The video transmitter of a small quadcopter sits in the belly and gives off up to 8 W. This part closes the belly under it and holds it up. Positions in mm from the aircraft's centre at floor level, z up:
- Transmitter: 33.5 square, 13 high, turned 45°, underside z 8.9, M2 through holes 18.03 from the centre on the x and y axes. Threaded posts stand above it.
- Its USB-C socket and card slot face the 225° side and must stay reachable.
- Hull opening: 46.2 × 52.2 at z 7.4, cut up through the hull's side walls to z 21, with a ledge 9 wide at each end, underside z 8.6.
- Four propeller ducts of radius 33.5 stand at (±39.6, ±39.6); stay outside them.
- Air must reach the case from below and from the sides.
- 10,000 a year, opened for service.

The cover is a shallow PA6 tray, 46 mm wide, moulded without slides. Its floor is 1.2 mm thick, and its ends seat on the hull's ledges. Four low pads lift the transmitter 0.3 mm off the floor, so screws through the pads clamp the case and air can pass under it.

The side walls curve round the ducts and stand back from them, at 35.2 mm from the rotor axes. Two opposite sides have louvres 1.5 mm wide, five on one and six on the other. The other two have a window 15 mm wide, one of them for the socket and card slot. All of these start in the floor and run up the wall, so teeth in the cavity form them in a straight pull. Four more vents open the floor itself. Louvres and windows carry on up the wall as shallow flutes.

The model, in CadQuery:

```python
"""Belly cover."""

import math
import cadquery as cq

MOTOR_XY = 39.6                       # half the spacing of the motors
MOTORS = [(-MOTOR_XY, MOTOR_XY), (-MOTOR_XY, -MOTOR_XY), (MOTOR_XY, MOTOR_XY), (MOTOR_XY, -MOTOR_XY)]
DUCT_R = 33.5                         # 1.75 of tip gap
STACK = 25.5                          # standard stack pattern, M2, set diagonally
STACK_R = STACK / math.sqrt(2)
STACK_HOLES = [(STACK_R, 0), (0, STACK_R), (-STACK_R, 0), (0, -STACK_R)]
Z_BELLY = 7.4
Z_STEP = 21
WALL = 1.2
DRAFT = 0.6
SLOPE = math.tan(math.radians(DRAFT))
PLAY = 0.2                            # between mouldings
M2_CLEAR = 2.2
KEEL_R = 35.2
KEEL_END_X = 21
BELLY_X, BELLY_Y = 23, 26
VENT = [(3, 10.9), (10.4, 3), (14.3, 3.6), (3.9, 14.3), (3, 13.9)]
LOUVRE_BANKS, LOUVRE_FIRST, LOUVRE_PITCH, LOUVRE_W = [(-45, 5), (135, 6)], 5.4, 3.4, 1.5      # side and count
LOUVRE_IN, LOUVRE_Z, LOUVRE_GROOVE = 17.3, 12.2, 0.4
WINDOW_SIDES, WINDOW_W, WINDOW_AT, WINDOW_IN, WINDOW_Z = (225, 45), 15, 2.5, 17.8, 17
# The badge is a body crossed by a pair of wings; they meet at (7.2, 1)
BADGE_BODY = [(1.2, -7.6), (7.2 + 1 / 1.1, 0), (1.2, 7.6)]
WING_ROOT = 0.6 + 11.5 * 0.4 / 5.3
BADGE_WINGS = [(1, -WING_ROOT), (12.5, -0.6), (12.5, 0.6), (1, WING_ROOT)]
BADGE_H, BADGE_LEAN = 0.3, 30
VTX_Z = 8.9

SIDES = (1, -1)
QUARTERS = [(sx, sy) for sx in SIDES for sy in SIDES]


def paired(half):
    """A right half outline and its mirror image about x = 0."""
    return [*half, *[(-x, y) for x, y in reversed(half)]]


def drafted(x, y, width, length, z0, z1, at=Z_BELLY):
    """A block whose sides lean inward on the way up, and are true to size at height at."""
    grow = 2 * SLOPE * (at - z0)
    return (
        cq.Workplane("XY", origin=(x, y, z0))
        .rect(width + grow, length + grow)
        .extrude(z1 - z0, taper=DRAFT)
    )


def post(x, y, radius, z0, z1):
    """An upright round that narrows on the way up, true to size at Z_STEP."""
    return cq.Solid.makeCone(
        radius + SLOPE * (Z_STEP - z0), radius + SLOPE * (Z_STEP - z1), z1 - z0, cq.Vector(x, y, z0)
    )


def ducts(radius):
    return cq.Workplane(obj=cq.Compound.makeCompound([post(x, y, radius, -1, Z_STEP + 5) for x, y in MOTORS]))


def keel_steps(inset):
    """Under Z_STEP the duct walls stand back along belly and keel."""
    limit = drafted(0, 0, 2 * (KEEL_END_X + inset), 4 * MOTOR_XY, -4, 30, at=Z_STEP)
    return ducts(KEEL_R + inset).intersect(limit)


def side_cut(angle, at, width, inner, top):
    return drafted(inner + 4, at, 8, width, 6, top).rotate((0, 0, 0), (0, 0, 1), angle)


# Belly and duct walls
room = (
    cq.Workplane("XY", origin=(0, 0, Z_BELLY + WALL))
    .rect(60, 60)
    .extrude(Z_STEP + 1 - Z_BELLY - WALL)
    .cut(ducts(DUCT_R + WALL))
    .cut(keel_steps(WALL))
)
cover = (
    drafted(0, 0, 2 * BELLY_X - PLAY, 2 * BELLY_Y - PLAY, Z_BELLY, Z_STEP)
    .cut(ducts(DUCT_R))
    .cut(keel_steps(0))
    .cut(room)
)

# Badge
badge_t = BADGE_H + 0.1
for half in (BADGE_BODY, BADGE_WINGS):
    cover = cover.union(
        cq.Workplane("XY", origin=(0, 0, Z_BELLY + 0.1))
        .polyline(paired(half))
        .close()
        .offset2D(badge_t * math.tan(math.radians(BADGE_LEAN)), "intersection")
        .extrude(-badge_t, taper=BADGE_LEAN)
    )

# pads under the transmitter
cover = cover.union(
    cq.Workplane("XY", origin=(0, 0, Z_BELLY + 1))
    .pushPoints(STACK_HOLES)
    .circle(2.4)
    .extrude(VTX_Z - Z_BELLY - 1)
)

# Vents, louvres and windows
for sx, sy in QUARTERS:
    cover = cover.cut(
        cq.Workplane("XY", origin=(0, 0, 6))
        .polyline([(sx * x, sy * y) for x, y in VENT])
        .close()
        .extrude(VTX_Z + 1 - 6)
    )
louvres = [(angle, LOUVRE_FIRST - k * LOUVRE_PITCH) for angle, count in LOUVRE_BANKS for k in range(count)]
for angle, at in louvres:
    cover = cover.cut(side_cut(angle, at, LOUVRE_W, LOUVRE_IN, LOUVRE_Z))
for angle in WINDOW_SIDES:
    cover = cover.cut(side_cut(angle, WINDOW_AT, WINDOW_W, WINDOW_IN, WINDOW_Z))

# Louvres and windows run on up the wall as shallow flutes.
depth = cq.Workplane(obj=post(MOTOR_XY * math.sqrt(2), 0, KEEL_R + LOUVRE_GROOVE, 6, Z_STEP + 1))
flutes = louvres + [(angle, WINDOW_AT + (k - 1.5) * LOUVRE_PITCH) for angle in WINDOW_SIDES for k in range(4)]
for angle, at in flutes:
    flute = side_cut(0, at, LOUVRE_W - 0.2, LOUVRE_IN, Z_STEP + 1).intersect(depth)
    cover = cover.cut(flute.rotate((0, 0, 0), (0, 0, 1), angle))

# Screw holes
cover = cover.cut(
    cq.Workplane("XY", origin=(0, 0, 6))
    .pushPoints(STACK_HOLES)
    .circle(M2_CLEAR / 2)
    .extrude(VTX_Z + 1 - 6)
)

result = cover
```
